- Closes the bow end of a dry electronics housing at 1,500 m (15.1 MPa; proof 19 MPa) and takes every lead.
- The tube is 230 mm outside and 200 mm inside, with six M6 threads 17 mm deep on a 215 mm circle.
- Sixteen connectors and one depth sensor, all 7/16-20 UNF with 10 mm of thread. Plugs are 22 mm across, one of them 26 mm, and are turned by hand.
- Datum: the tube's axis. Inside, a chassis screws on with three M5 at x −60, 0 and 60, 8 mm above the axis.
- Two zinc anodes, 40 mm across, each on an M6 screw.
- It must come off again after months in salt water, without prying.
- One a year.

The sea bends the cap like a plate resting on the tube's 100 mm bore radius. With 45 mm of thickness the stress is 1.24 × 15.1 × (100/45)² = 92 MPa. The closest ports stand 32 mm apart and leave 21 mm of metal, which raises it to about 140 MPa, and 180 MPa at proof. 6061-T6 yields at about 240 MPa.

Of the 45 mm, 20 mm is a flange on the tube's end and 25 mm a spigot of 199.9 mm in the bore. Two grooves carry 3.5 mm O-rings, squeezed to 2.8 mm, so a scratch under one seal does not flood the housing.

The cap is turned, then its ports are drilled and tapped. At 32 mm pitch, 10 mm stays between ordinary plugs. Three extra M6 threads in the flange let the cap's own screws jack it off.

The part in CadQuery (millimetres):

```python
"""Front cap."""

import cadquery as cq

HOUSING_D = 230
HOUSING_BORE = 200
CAP_T, CAP_SPIGOT, CAP_PCD, CAP_SCREWS, CAP_JACKS, CAP_GROOVES = 20, 25, 215, 6, 3, (25, 34)
PORTS = {"far stern": (72, -35), "far lift": (36, -35), "power": (0, -35), "near lift": (-36, -35), "near stern": (-72, -35), "far bow": (36, -70), "depth": (0, -70), "near bow": (-36, -70),
         "far lamp": (72, 35), "camera": (36, 35), "tilt": (0, 35), "fibre": (-36, 35), "sled": (-72, 35), "sonar": (48, 69), "encoder": (16, 69), "compass": (-16, 69), "near lamp": (-48, 69)}
ANODE_X = 55
CHASSIS_DROP = 16
CHASSIS_SCREW_Z = 24
CHASSIS_SCREWS = (-60, 0, 60)
UNF = 11.11
PITCH = {3: 0.5, 4: 0.7, 5: 0.8, 6: 1, 8: 1.25, 10: 1.5, 16: 2, 24: 1.5, UNF: 1.27}
CORE = {3: 2.5, 4: 3.3, 5: 4.2, 6: 5, 8: 6.8, 10: 8.5, 24: 22.5, UNF: 9.9}
CLEAR = {3: 3.4, 4: 4.5, 5: 5.5, 6: 6.6, 8: 9, 10: 11}
SIDES = (-1, 1)


def groove(d, z, root, width):
    """The corners of a seal groove in a diameter d, with z rising."""
    return (d, z), (root, z), (root, z + width), (d, z + width)


CAP_L, CAP_ANODE_SEATS = CAP_T + CAP_SPIGOT, [(s * ANODE_X, 0) for s in SIDES]
CHASSIS_HOLES = [(x, CHASSIS_SCREW_Z - CHASSIS_DROP) for x in CHASSIS_SCREWS]


def end_cap(ports):
    spigot = HOUSING_BORE - 0.1
    corners = [
        (0, 0), (HOUSING_D - 2, 0), (HOUSING_D, 1), (HOUSING_D, CAP_T), (spigot, CAP_T),
        *[c for z in CAP_GROOVES for c in groove(spigot, z, HOUSING_BORE - 5.6, 4.8)],
        (spigot, CAP_L - 1.5), (spigot - 3, CAP_L), (0, CAP_L),
    ]
    outer = cq.Workplane("XY")
    cap = (
        cq.Workplane("XZ")
        .polyline([(d / 2, z) for d, z in corners])
        .close()
        .revolve(360, (0, 0, 0), (0, 1, 0))
    )
    cap = cap.copyWorkplane(outer).polarArray(CAP_PCD / 2, 0, 360, CAP_SCREWS).circle(CLEAR[6] / 2).cutBlind(CAP_T)
    # the cap's own screws jack it off through these
    cap = cap.copyWorkplane(outer).polarArray(CAP_PCD / 2, 30, 360, CAP_JACKS).circle(6 / 2).cutBlind(CAP_T)
    cap = cap.copyWorkplane(outer).pushPoints(ports).circle(UNF / 2).cutBlind(13)
    cap = cap.copyWorkplane(outer).pushPoints(ports).circle(CORE[UNF] / 2).cutBlind(CAP_L)
    cap = cap.copyWorkplane(outer).pushPoints(CAP_ANODE_SEATS).circle(6 / 2).cutBlind(14)
    cap = cap.copyWorkplane(outer).pushPoints(CAP_ANODE_SEATS).circle(CORE[6] / 2).cutBlind(14 + 3 * PITCH[6])
    return cap


inner = cq.Workplane("XY", origin=(0, 0, CAP_L))
cap = end_cap(list(PORTS.values()))
cap = cap.copyWorkplane(inner).pushPoints(CHASSIS_HOLES).circle(5 / 2).cutBlind(-12)
cap = cap.copyWorkplane(inner).pushPoints(CHASSIS_HOLES).circle(CORE[5] / 2).cutBlind(-(12 + 3 * PITCH[5]))

result = cap
```
